- Lets a finger work a tiny slide switch through the wall of a sensor module worn on the back of the hand.
- Datum: the wall's inner face, the circuit board's top, and the middle of the switch's 1.5 mm travel.
- The switch's case ends at the inner face. Its knob is 1.3 mm wide and 0.8 mm high, centred 0.7 mm above the board, and reaches 1.55 mm into the wall.
- The wall is 2.1 mm thick. Its slot is up to 5.8 mm wide and 2.5 mm high from the board.
- Inside the wall, a recess at least 9.6 mm wide, 3 mm high and 1 mm deep surrounds the slot.
- Dust and lint should not get in through the slot in either position.
- The lid comes down over everything last, so the part must go on from above. 5,000 a year.

The slot has to be longer than the button by the travel, so something behind it must cover what the button leaves open. A flange does that. It is 7.6 mm wide and runs in the recess. At either end of travel it still reaches 3.05 mm past the middle, against 2.9 mm for the slot's edge. At 0.8 mm thick it has 0.1 mm of play on each side in the 1 mm recess.

The button is 3.8 mm wide and 2.2 mm high, and stands 1.3 mm proud of the wall, enough for a fingertip to push sideways.

From below, a slot 1.26 mm wide forms a fork that presses down over the 1.3 mm knob. The light grip keeps the part on until the lid shuts it in.

Nylon is tough at this size and slides well on the wall. The part is moulded with its underside on the parting plane, and 1 degree of taper on its sides lets it release.

The part in OpenSCAD (millimetres):

```openscad
// Switch slider. Its fork is pressed down over the switch's knob.

$fn = 96;

WALL = 2.1;
SLIDER_FLANGE = [7.6, 0.8, 2.7];
SLIDER_BUTTON = [3.8, 2.2];
SLIDER_PROUD = 1.3;
SLIDER_PLAY = 0.1;
SWITCH_CASE = [6.7, 2.6, 1.4];
KNOB = [1.3, 3.4, 0.8];
TAPER = 1;

// Block on z = 0, centred in x, from y = 0, with all four sides leaning inwards
module tapered_block(size) {
    inset = size[2] * tan(TAPER);
    translate([0, size[1] / 2, 0])
        linear_extrude(height = size[2],
                       scale = [1 - 2 * inset / size[0], 1 - 2 * inset / size[1]])
            square([size[0], size[1]], center = true);
}

module slider() {
    difference() {
        union() {
            translate([0, SLIDER_PLAY, SLIDER_PLAY])
                tapered_block(SLIDER_FLANGE);
            translate([0, 0.5, SLIDER_PLAY])
                tapered_block([SLIDER_BUTTON[0], WALL + SLIDER_PROUD - 0.5, SLIDER_BUTTON[1]]);
        }
        cube([KNOB[0] - 0.04, KNOB[1], SWITCH_CASE[2] + KNOB[2] + 2 * SLIDER_PLAY], center = true);
    }
}

slider();
```
